- Connects two folding blades to a drone's rotor shaft.
- Datum: top face of the shaft's upper bush, on the axis. The shaft is 1.6 mm in diameter from just below the datum to 3.15 mm above it, and knurled.
- The shaft's end play of 0.1 mm is set here: 0.08 mm between hub and bush while the shaft's collar is 0.02 mm below the bush.
- Blade roots: 2 mm thick, 3 mm in radius, with a 2.6 mm hole; mid-plane 6.25 mm above the datum. Each swings freely to 111° either side of straight, then stops.
- A cap, 20 × 8.2 mm with round ends, covers the roots. It has blind 2.55 mm holes, 0.75 mm deep, 6 mm either side of the axis, and a central hole for a 1.4 mm screw.
- Loads at 8,000 rpm: each blade weighs about 0.5 g, centred about 30 mm out; torque is 4.7 mN·m.
- 800,000 a year.

Each blade pulls outward with 0.0005 × 0.030 × 838² = 10.5 N. It acts 1.1 mm above the foot of a moulded 2.4 mm pin and bends it with 10.5 × 1.1/1.36 = 8.5 MPa, with no help from the cap, so ABS is enough and no metal pins are needed. The pins stand 6 mm either side of the axis and reach 0.6 mm into the cap. Its holes leave 0.075 mm all round. The pull also bends the 1.2 mm plate, with 10.5 × 1.7/1.97 = 9 MPa, which ABS bears too. Over the 3 mm or so between boss and pin, that leans the pins' ends out by about 18 × 3/(2,200 × 1.18) × 3.4 = 0.07 mm; the pins' own bending adds less than 0.01 mm. This barely takes up the play, so the cap can't be counted on to support them; it keeps the blades from lifting off.

The 1.2 mm plate matches the cap's outline. Between the pins a 5.2 mm boss stops the blades' necks at the end of their swing. It is 2.2 mm high, so the cap seats on it and leaves 0.1 mm above and below each blade. The cap's screw bites into it.

Below, a 3.8 mm stem with a 1.58 mm bore presses onto the knurled shaft over about 3 mm. The bore runs deeper than the shaft, so the press can stop at the gap that sets the end play.

CAD program (CadQuery, mm):

```python
"""Hub. z = 0 lies 7.25 mm below the brief's datum, the top face of the shaft's upper bush."""

import math
import cadquery as cq

RIB_DRAFT = 0.5
PRESS = 0.04
SMALL_SCREW = (1.4, 4)
FLANGED_BUSH_L = 3
BUSH_FLANGE_T = 0.5
UPPER_BUSH_Z = 4.25
FLANGE_Z = UPPER_BUSH_Z + FLANGED_BUSH_L - BUSH_FLANGE_T  # underside of the upper bush's flange, which is at the bush's top
HUB_GAP = 0.08
HUB_FOOT = FLANGE_Z + BUSH_FLANGE_T + HUB_GAP
SHAFT_END_D = 1.6
HUB_L, HUB_W, HUB_Z, HUB_T, HUB_STEM_D, HUB_BOSS_D = 20, 8.2, 11.2, 1.2, 3.8, 5.2
BLADE_PIN_X, BLADE_PIN_D, BLADE_PLAY = 6, 2.4, 0.1
BLADE_ROOT_T = 2
BLADE_Z = HUB_Z + HUB_T + BLADE_PLAY + BLADE_ROOT_T / 2
CAP_Z = BLADE_Z + BLADE_ROOT_T / 2 + BLADE_PLAY


def tan(degrees):
    return math.tan(math.radians(degrees))


def turned(points):
    """A profile (r, z), turned about z."""
    return cq.Workplane("XZ").polyline(points).close().revolve(360, (0, 0, 0), (0, 1, 0))


def pin(root, tip, d):
    """A drafted round post or hole whose diameter holds at its tip."""
    root_r = d / 2 + abs(tip - root) * tan(RIB_DRAFT)
    return turned([(0, root), (root_r, root), (d / 2, tip), (0, tip)])


plate = HUB_Z + HUB_T
top = CAP_Z + 0.6

blade_pins = (
    cq.Workplane("XY", origin=(0, 0, plate))
    .pushPoints([(BLADE_PIN_X, 0), (-BLADE_PIN_X, 0)])
    .circle(BLADE_PIN_D / 2)
    .extrude(top - plate)
    .faces(">Z")
    .edges()
    .chamfer(0.3)
)
boss = cq.Workplane("XY", origin=(0, 0, plate)).circle(HUB_BOSS_D / 2).extrude(CAP_Z - plate)
shaft_hole = (
    cq.Workplane("XY", origin=(0, 0, HUB_FOOT))
    .circle((SHAFT_END_D - PRESS / 2) / 2)
    .extrude(HUB_Z - HUB_FOOT)
)

hub = (
    cq.Workplane("XY", origin=(0, 0, HUB_Z))
    .slot2D(HUB_L, HUB_W)
    .extrude(HUB_T)
    .union(pin(HUB_Z, HUB_FOOT, HUB_STEM_D))
    .union(boss)  # the blades' necks stop against it
    .union(blade_pins)
    .cut(shaft_hole)  # deeper than the shaft reaches
    .cut(pin(CAP_Z, HUB_Z, 0.8 * SMALL_SCREW[0]))
)

result = hub
```
